- Carries a bought gear shifter beside the driver's right knee in a racing simulator.
- Datum: the shifter's axis, at the underside of its flange.
- The flange is 96 mm across. A 64 mm body hangs below it. Three M5 threads on an 80 mm circle, one of them straight back, are reached from below.
- Support: a 50 x 50 mm steel tube that comes from the front. Its axis lies 20 mm to the right of the shifter's, its end 46 mm ahead, and its top face 5 mm below the datum.
- The driver pulls or pushes the knob, 141 mm above the datum, with up to 150 N.
- It must not feel springy.
- One per simulator, 60 a year.

A flat plate fills the 5 mm between flange and tube exactly, so this is one laser-cut blank with no bends. A 100 mm disc supports the whole flange, and straight tangents run from it to a tongue that lies 64 mm along the tube's top, where it is welded.

The knob force gives 150 x 141 = 21 N m. Where the plate leaves the tube it is 76 mm wide: 21,150 / 317 mm3 = 67 MPa. The weaker place is beside the 65 mm hole for the body, in line with two of the screws, where about 32 mm of width remains. If the plate took the whole moment there alone, it would see 160 MPa. The stiff flange shares it, but I choose S355 so that the margin doesn't depend on that.

The three 5.5 mm holes clear the M5 screws. The plate is powder coated after welding.

The model, in CadQuery:

```python
"""Shifter arm. Its tongue is welded on the tube that comes from the front.
The origin is on the shifter's axis at the plate's underside, so the datum lies at z = 5; x points right and y forward."""

import math
import cadquery as cq

CLEAR = {3: 3.4, 4: 4.5, 5: 5.5, 6: 6.6, 8: 9, 10: 11}  # ISO 273 medium
DECK_TUBE = (50, 50, 2, 4)
DECK_W = 900
DECK_RAIL_X = (DECK_W - DECK_TUBE[0]) / 2
SHIFTER_AT = (405, 975, 700)
SHIFTER_ARM_T = 5
SHIFTER_PCD = 80
SHIFTER_NECK = 64
SHIFTER_COLLAR = (90, 96, 18)

R = SHIFTER_COLLAR[1] / 2 + 2
CORNER_R = 6
TONGUE_X = DECK_RAIL_X - SHIFTER_AT[0]
TONGUE_W = DECK_TUBE[0] - 14
TONGUE_END = 100 + 20 / 2


def flank(x, y, side):
    """Ends of the line that touches the round plate and the tongue's corner about (x, y); side is 1 for right, -1 for left."""
    a = math.atan2(y, x) - side * math.acos((R - CORNER_R) / math.hypot(x, y))
    c, s = math.cos(a), math.sin(a)
    return (R * c, R * s), (x + CORNER_R * c, y + CORNER_R * s)


x_left = TONGUE_X - TONGUE_W / 2 + CORNER_R
x_right = TONGUE_X + TONGUE_W / 2 - CORNER_R
right_plate, right_tongue = flank(x_right, TONGUE_END - CORNER_R, 1)
left_plate, left_tongue = flank(x_left, TONGUE_END - CORNER_R, -1)

result = (
    cq.Workplane("XY")
    .moveTo(*right_plate)
    .lineTo(*right_tongue)
    .tangentArcPoint((x_right, TONGUE_END), relative=False)
    .lineTo(x_left, TONGUE_END)
    .tangentArcPoint(left_tongue, relative=False)
    .lineTo(*left_plate)
    .threePointArc((0, -R), right_plate)
    .close()
    .extrude(SHIFTER_ARM_T)
    .faces(">Z")
    .workplane(origin=(0, 0, SHIFTER_ARM_T))
    .hole(SHIFTER_NECK + 1)
    .polarArray(SHIFTER_PCD / 2, -90, 360, 3)
    .hole(CLEAR[5])
)
```
